- Frames the stop key on top of a robotic mower, keeps it from rising out, and closes its hinge.
- Datum: y forward from the key's hinge axis, z up from the deck; mm.
- Key: 68 × 44, centred at y 47, narrowing upward by 2° a side. Its ears, 74 × 32 overall, must stop with their top at z 10. It swings down 3.5°.
- Hinge: pins 3.8 across at z 8, out to x ±33.5, in saddles open at the top that reach z 9.8 and y ±4.5. Arms 3 thick at x ±26 run forward to the key.
- Deck pilots for 2.9 × 9.5 screws: x ±50, y 46.
- In front, a plinth begins at y 75.5; the panel on it reaches back to y 73, with its underside at z 12.5. Behind and beside, a moving cover's lip passes at z 18 to 19.5. The cover's magnet boss, 12 across, hangs down to z 3 at x 0, y -8. Its two screw wells, 14 across, hang down to z 5 at x ±30, y -25, and their screw heads to z 2. All of these move with it by up to 8 each way.
- The key's spring pushes up with 4 N.
- Outdoors, in sun and rain; 5,000 pieces yearly.

The part has to hold a height more than a force: its underside at z 10 sets where the key rests. So it is a shallow cap that stands on the deck with its rim all round, 12.5 mm high, with 2.4 mm walls and a 2.5 mm top. ASA is chosen for sunlight.

Three notches in the foot drain the deck, each 8 mm wide and 3 mm high: one in each side wall, ahead of the screw, and one in the rear wall between the lobes. Behind a closed rim, rain that runs in round the key could stand on the deck, and ice there could block the stop key.

The opening is 69 × 45.2 mm at its lower edge. The ears are 74 mm wide, so 2.5 mm of each stays caught. The gap is about 0.9 mm in front of the key and 0.5 mm behind, because the key's front edge swings forward as it goes down.

Two lobes reach back over the saddles. Their roof is 0.1 mm above the pins, which closes the open slots without extra clips.

The screws stand in wells 7 mm across and clamp a 2.5 mm floor directly on the deck, so tightening them does not bend the top. A two-plate mould makes it, gated at the foot of the wall.

The model, in build123d:

```python
"""Console. The origin is on the lawn under the mower's drive axle; the brief's datum lies at y -76, z 224.5."""

import math
from build123d import *

DRAFT = 1  # degrees, on bosses and wells
KEY_W = 68
KEY_L = 44
KEY_Y = -29
KEY_PIVOT_Y = -76
KEY_FLANGE_Z = 232.5
KEY_ARM_X = 26
KEY_PIN_L = 6
CONSOLE_W, CONSOLE_Y, CONSOLE_Z = 122, (-60, -2), 237
CONSOLE_SCREW = (50, -30)
DECK_Z = 224.5
CLEAR = {2.2: 2.6, 2.9: 3.4, 3.5: 4, 4.2: 4.8}
UP = Vector(0, 0, 1)


def tan(degrees):
    return math.tan(math.radians(degrees))


def both(places):
    """The places on the right, and their mirror images on the left."""
    return [(side * x, *rest) for x, *rest in places for side in ((1, -1) if x else (1,))]


def turned(profile, at=(0, 0)):
    """A body of revolution about an upright axis, from (radius, z) corners."""
    face = Face(Wire.make_polygon([(r, 0, z) for r, z in profile]))
    return Pos(*at) * Solid.revolve(face, 360, Axis.Z)


def peg(at, d, root, tip, draft=DRAFT):
    """An upright boss, well or core pin: d across at its root, narrowing toward its tip."""
    return turned([(0, root), (d / 2, root), (d / 2 - abs(tip - root) * tan(draft), tip), (0, tip)], at[:2])


def outline(corners, grow=0.0, z=0.0):
    """A closed polygon through (x, y, corner radius), anticlockwise, grown outward."""
    arcs = []
    for k, (x, y, r) in enumerate(corners):
        p, before, after = Vector(x, y, z), Vector(*corners[k - 1][:2], z), Vector(*corners[(k + 1) % len(corners)][:2], z)
        a, b = (p - before).normalized(), (after - p).normalized()
        turn, half = math.copysign(1, a.cross(b).Z), (b - a).normalized()
        centre, radius = p + half * (r / abs(a.cross(half).Z)), r + turn * grow
        arcs.append([centre + way * radius for way in (a.cross(UP) * turn, -half, b.cross(UP) * turn)])
    return Wire([edge for k, arc in enumerate(arcs) for edge in (Edge.make_three_point_arc(*arc), Edge.make_line(arc[2], arcs[(k + 1) % len(arcs)][0]))])


def closed(half):
    """The whole polygon, from its right half."""
    return [*half, *((-x, y, r) for x, y, r in half[::-1])]


def oblong(w, l, r, at=(0, 0)):
    return [(at[0] + i * w / 2, at[1] + j * l / 2, r) for i, j in ((1, -1), (1, 1), (-1, 1), (-1, -1))]


def tiers(corners, *levels):
    """A solid through the outline at each (growth, z)."""
    return Solid.make_loft([outline(corners, grow, z) for grow, z in levels], ruled=True)


def drafted(corners, root, tip, grow=0.0, draft=DRAFT):
    """The outline at its root, narrowing toward its tip."""
    return tiers(corners, (grow, root), (grow - abs(tip - root) * tan(draft), tip))


(rear, front), inner, outer, back = CONSOLE_Y, KEY_ARM_X - 5.5, KEY_ARM_X + KEY_PIN_L + 5, KEY_PIVOT_Y - 7.5
lobe = [(inner, rear, 3), (inner, back, 4), (outer, back, 4), (outer, rear, 3)]  # closes the key's hinge
shape, screws = closed([*lobe, (CONSOLE_W / 2, rear, 12), (CONSOLE_W / 2, front, 12)]), both([CONSOLE_SCREW])
with BuildPart() as console:
    add(tiers(shape, (0.4, DECK_Z), (0, CONSOLE_Z - 1), (-1, CONSOLE_Z)))
    add(drafted(shape, DECK_Z, KEY_FLANGE_Z + 2, -2, 2), mode=Mode.SUBTRACT)
    add([peg(p, 11, CONSOLE_Z - 1, DECK_Z) for p in screws])
    add([peg(p, 7, CONSOLE_Z, DECK_Z + 2.5) for p in screws] + [peg(p, CLEAR[2.9], DECK_Z, CONSOLE_Z, 0) for p in screws], mode=Mode.SUBTRACT)
    add(drafted(oblong(KEY_W + 1, KEY_L + 1.2, 4.3, (0, KEY_Y + 0.2)), KEY_FLANGE_Z + 2, CONSOLE_Z, draft=-1), mode=Mode.SUBTRACT)
    # Notches in the foot that let rain run off the deck
    add([drafted(oblong(8, 8, 1, p), DECK_Z, DECK_Z + 3) for p in both([(CONSOLE_W / 2 - 1, -20), (0, rear + 1)])], mode=Mode.SUBTRACT)

result = console.part
```
